This part closes the gear pocket in the side of a pipe crawler, carries three wheel axles and keeps out water at 1 bar. Yearly need: 300.

Datum: the body's side face and the middle axle.

- 12 mm axles at 0 and ±90 mm. Bearings start 0.7 mm out: 28 × 8 on the outer axles, 24 × 6 on the middle one. A 22 × 4 shaft seal goes outside each.
- Gear pockets: 48.4 mm circles at 0, ±45 and ±90.
- Fixed 7.98 mm pins at ±45, 3 mm proud.
- M3 threads in the body at ±22.5, ±67.5 and ±112.5 along, ±22.5 in height.
- Up to 770 N radially on an outer bearing.
- Room: 118.5 mm aft, 28 mm down. The middle wheel turns 5 mm out, with a 36 mm recess to 11.5 mm. Outer spacers leave a 28 mm bore from 11.5 to 13.5 mm.

The middle wheel allows only 5 mm, so the plate is 4 mm thick and grows just where an axle passes. Cones rise round the outer bearings and end in 27 mm snouts that hold the seals inside the spacers' bores. The middle boss is 34 mm across and stops at 11 mm, inside the wheel's recess.

Bearing, seal and dowel bores are cut in one set-up, because the axles must line up with the body. The two fixed pins serve as dowels: an outer bearing lies 45 mm beyond the nearer one, which even without the screws' grip takes 770 × 135 / 90 = 1155 N on 8 × 2.2 mm, between the chamfers, at 66 MPa. Their holes are blind, so they cannot leak.

One O-ring groove, 1.6 × 0.9 mm, weaves round all five gear circles, with twelve countersunk screws outside it. Free-cutting brass suits this much milling, and nickel plating protects it.

The part in CadQuery (millimetres):

```python
"""Gear cover. z runs outward along the middle axle, from 34 mm inside the body's side face."""

import cadquery as cq

CLEARANCE = {1.6: 1.8, 2: 2.4, 2.5: 2.9, 3: 3.4, 4: 4.5, 5: 5.5, 6: 6.6}
GLAND = {1: (1.3, 0.78), 1.2: (1.6, 0.9), 1.5: (2.1, 1.15)}  # O-ring cord: width and depth of its face groove
LEAD_IN = 0.4
N7 = 0.01
AXLE_PITCH = 90
AXLES = (-AXLE_PITCH, 0, AXLE_PITCH)
IDLERS = (-AXLE_PITCH / 2, AXLE_PITCH / 2)
BODY_X = 34
SIDE_SEAL_R = 26
OUTER_BEARING_X = 34.7
COVER_X, COVER_Y, COVER_Z, BOSS_X = 38, 118, 28, 45
SNOUT_R, SNOUT_X = 13.5, 47  # holds an outer axle's seal, under the skirt of the wheel spacer
IDLER_PIN_END = 37
IDLER_PIN_D = 8
COVER_HOLES = [(AXLE_PITCH / 4 * k, z) for k in range(-5, 6, 2) for z in (-22.5, 22.5)]


def seat(d, depth):
    """A fitting bore with its lead-in, going up from the origin."""
    r = d / 2
    return (
        cq.Workplane("XZ")
        .polyline([(0, 0), (r + LEAD_IN, 0), (r, LEAD_IN), (r, depth), (0, depth)])
        .close()
        .revolve(360, (0, 0, 0), (0, 1, 0))
    )


def gear_train(depth, grow=0):
    """The line of the side cover's O-ring, weaving round five gears."""
    gears = cq.Sketch().push([(y, 0) for y in AXLES + IDLERS]).circle(SIDE_SEAL_R + grow).reset().clean()
    return (
        cq.Workplane("XY", origin=(0, 0, BODY_X))
        .placeSketch(gears)
        .extrude(depth)
        .edges("|Z")
        .edges(">Y or <Y")
        .fillet(5.8 - grow)
    )


def seal_groove(cord):
    """The face groove of an O-ring."""
    width, depth = GLAND[cord]
    return gear_train(depth, width / 2).cut(gear_train(depth, -width / 2))


cover = (
    cq.Workplane("XY", origin=(0, 0, BODY_X))
    .box(2 * COVER_Y, 2 * COVER_Z, COVER_X - BODY_X, centered=(True, True, False))
    .edges("|Z")
    .chamfer(5)
    .faces(">Z")
    .edges()
    .chamfer(0.6)
)

boss = (
    cq.Workplane("XZ")
    .polyline([
        (0, COVER_X),
        (27, COVER_X),
        (27 - (BOSS_X - COVER_X), BOSS_X),
        (SNOUT_R, BOSS_X),
        (SNOUT_R, SNOUT_X),
        (0, SNOUT_X),
    ])
    .close()
    .revolve(360, (0, 0, 0), (0, 1, 0))
)
for y in AXLES[::2]:
    cover = cover.union(boss.translate((y, 0, 0)))
cover = cover.union(cq.Workplane("XY", origin=(0, 0, COVER_X)).circle(17).extrude(BOSS_X - COVER_X))

for axles, d, width, end in ((AXLES[::2], 28, 8, SNOUT_X), (AXLES[1:2], 24, 6, BOSS_X)):  # 6001 and 6901
    bearing = seat(d - N7, OUTER_BEARING_X + width - BODY_X)
    shaft_seal = seat(22, 6).rotate((0, 0, 0), (1, 0, 0), 180)
    for y in axles:
        cover = cover.cut(bearing.translate((y, 0, BODY_X))).cut(shaft_seal.translate((y, 0, end)))

for y in IDLERS:
    cover = cover.cut(seat(IDLER_PIN_D, IDLER_PIN_END + 0.15 - BODY_X).translate((y, 0, BODY_X)))

cover = cover.cut(seal_groove(1.2))

cover = (
    cover.copyWorkplane(cq.Workplane("XY", origin=(0, 0, COVER_X)))
    .pushPoints(COVER_HOLES)
    .cskHole(CLEARANCE[3], 2.24 * 3, 90, depth=COVER_X - BODY_X)
)

result = cover
```
